Design the blade of a two-blade folding propeller, 550 mm in diameter, that turns anticlockwise seen from above.

- Pivot: an upright 9.94 mm post, 23 mm from the shaft.
- The root sits between two nylon washers whose faces are 8 mm apart. A screw squeezes them onto it, so that friction holds a folded blade.
- The hub's middle block has its face 12 mm from the pivot axis, and the root must turn past it by 90 degrees each way.
- The blade swings level against this friction, and its own pull straightens it.
- Duty: 23 N of lift per blade at 4,550 rpm for hours; 55 N at 7,000 rpm in gusts.
- The pull on the post at 7,000 rpm may reach 2.1 kN.
- Blades must match in weight, and survive rain and handling.
- Quantity: 480 a year.

At 480 a year with matched weight, a moulded blade beats a milled one: the twisted shape is paid for once, in the tool. I use PA6 with 30 % glass for strength in the eye. Beside the 10.2 mm hole the root keeps (22 - 10.2) x 8 = 94 mm², so 2.1 kN gives 22 MPa on average, and I estimate 60 MPa at the hole's edge.

The root is 22 mm across, which passes the hub's block with 1 mm to spare. Slots 2.6 mm deep from both faces core out the thick part beyond the eye, so that it doesn't sink as it cools. Upright walls would scuff as the blade leaves the tool, so the eye, the slots, the root's sides and the blade's edges have half a degree of draft toward each face. The eye is narrowest at mid-height, at 10.2 mm, and opens to 10.27 mm at the faces; the root narrows from 22 mm to 21.93 mm.

From the root the section thins from 5.8 to 1.4 mm at the tip, which keeps the mass, and so the pull, near the shaft. The chord is widest, about 53 mm, 57 mm from the pivot. The pitch falls from about 18 degrees there to 7 at the tip, as the air meets the faster tip at a flatter angle. From 41 mm outward the edges are 0.9 mm thick, so that they fill. Bending at full lift is still to be tested.

The model, in FreeCAD:

```python
"""Blade CCW."""

import FreeCAD as App
import Part
from FreeCAD import Vector

PROP_D = 550
PIVOT_X = 23
PIVOT_D = 10
ROOT_D = 22
ROOT_T = 8
ROOT_L = 15
DRAFT = 0.0087  # half a degree, as a slope, from mid-height toward each face
ROOT_CORES, ROOT_CORE_W, ROOT_CORE_DEPTH = [(10, 8, 7.5), (6, 10.5, 2.5)], 2, 2.6  # length, x and y of each pair of slots
BLADE_EDGE, BLADE_CAMBER, ROOT_BLEND = 0.9, 0.035, 26  # the root's full edges thin to the blade's over this length
BLADE_ROWS = [(ROOT_L, ROOT_D / 2, -ROOT_D / 2, 0, 0, 5.8), (20, 11.3, -12.5, 0.4, -0.8, 5.6), (29, 13, -21, 2, -4.5, 5.1), (41, 16, -32, 3.5, -10.5, 4.4), (57, 17, -33.5, 4, -12, 4.1),
              (87, 16, -31, 4, -9.5, 3.7), (127, 14.5, -26.5, 3.8, -6, 3.2), (167, 12.5, -22, 3.5, -3.2, 2.7), (202, 10.5, -18, 3.2, -1.4, 2.3),
              (227, 8.5, -15, 3, -0.3, 2), (242, 6, -13.5, 2.8, 0.3, 1.7), (PROP_D / 2 - PIVOT_X, 0, -12.5, 2.3, 0.7, 1.4)]
Z = Vector(0, 0, 1)


def camber_point(row, t, hand):
    """A point of a blade section's mean line, t of the way from the leading edge."""
    x, lead, trail, high, low, _ = row
    bow = BLADE_CAMBER * (lead - trail) * min((x - BLADE_ROWS[0][0]) / 30, 1)
    return Vector(x, hand * (lead + (trail - lead) * t), high + (low - high) * t + 4 * bow * t * (1 - t))


def spline(points, parameters):
    curve = Part.BSplineCurve()
    curve.interpolate(Points=points, Parameters=parameters)
    return curve.toShape()


def blade_section(row, hand):
    stations = {0.0: 0, 0.08: 0.55, 0.2: 0.9, 0.35: 1, 0.55: 0.85, 0.78: 0.48, 1.0: 0}
    edge = BLADE_EDGE + (row[5] - BLADE_EDGE) * max(1 - (row[0] - ROOT_L) / ROOT_BLEND, 0) ** 2
    inset = DRAFT * edge / 2 / (row[1] - row[2])  # the edges' draft, as a share of the chord
    skins = [[camber_point(row, min(max(t, inset), 1 - inset), hand) + Z * (side * (edge + (row[5] - edge) * full) / 2) for t, full in stations.items()] for side in (1, -1)]
    back, face = (spline(points, list(stations)) for points in skins)
    lead, trail = camber_point(row, 0, hand), camber_point(row, 1, hand)
    return Part.Wire([back, Part.makeLine(skins[0][-1], trail), Part.makeLine(trail, skins[1][-1]), face, Part.makeLine(skins[1][0], lead), Part.makeLine(lead, skins[0][0])])


def polygon_face(points):
    return Part.Face(Part.makePolygon(points + points[:1]))


def slot(length, width, center):
    """The outline of a slot along x, by its overall length."""
    r = width / 2
    along, across = Vector(length / 2 - r, 0, 0), Vector(0, r, 0)
    return Part.Wire([
        Part.makeLine(center - along - across, center + along - across),
        Part.makeCircle(r, center + along, Z, -90, 90),
        Part.makeLine(center + along + across, center - along + across),
        Part.makeCircle(r, center - along, Z, 90, 270),
    ])


hand = 1

half, lean = ROOT_T / 2, DRAFT * ROOT_T / 2
root, eye = ROOT_D / 2, PIVOT_D / 2 + 0.1

# the root's straight sides, widest at mid-height
sides = polygon_face([Vector(0, y, z) for y, z in (
    (lean - root, -half), (root - lean, -half), (root, 0), (root - lean, half), (lean - root, half), (-root, 0))])
straight = sides.extrude(Vector(ROOT_L, 0, 0))

# the root runs into the blade without a step
end = BLADE_ROWS[0][5] / 2
taper = polygon_face([Vector(x, -ROOT_D, z) for x, z in (
    (0, -half), (root, -half), (ROOT_L, -end), (ROOT_L, end), (root, half), (0, half))])
straight = straight.common(taper.extrude(Vector(0, 2 * ROOT_D, 0)))

# its round end
profile = polygon_face([Vector(0, y, z) for y, z in (
    (0, -half), (root - lean, -half), (root, 0), (root - lean, half), (0, half))])
round_end = profile.revolve(Vector(0, 0, 0), Z, 180)
body = straight.fuse(round_end).removeSplitter()

# the eye, narrowest at mid-height
profile = polygon_face([Vector(x, 0, z) for x, z in (
    (0, -half), (eye + lean, -half), (eye, 0), (eye + lean, half), (0, half))])
body = body.cut(profile.revolve(Vector(0, 0, 0), Z, 360))

blade = Part.makeLoft([blade_section(row, hand) for row in BLADE_ROWS], True, False, False, 8)
body = body.fuse(blade)

cores = []
for length, x, y in ROOT_CORES:  # cored out from both faces beyond the eye; each slot narrows toward its floor
    for side, across in ((1, y), (1, -y), (-1, y), (-1, -y)):
        outlines = [slot(length - 2 * DRAFT * depth, ROOT_CORE_W - 2 * DRAFT * depth, Vector(x, across, side * (half - depth)))
                    for depth in (0, ROOT_CORE_DEPTH)]
        cores.append(Part.makeLoft(outlines, True, True))

result = body.cut(cores)
Part.show(result)
```
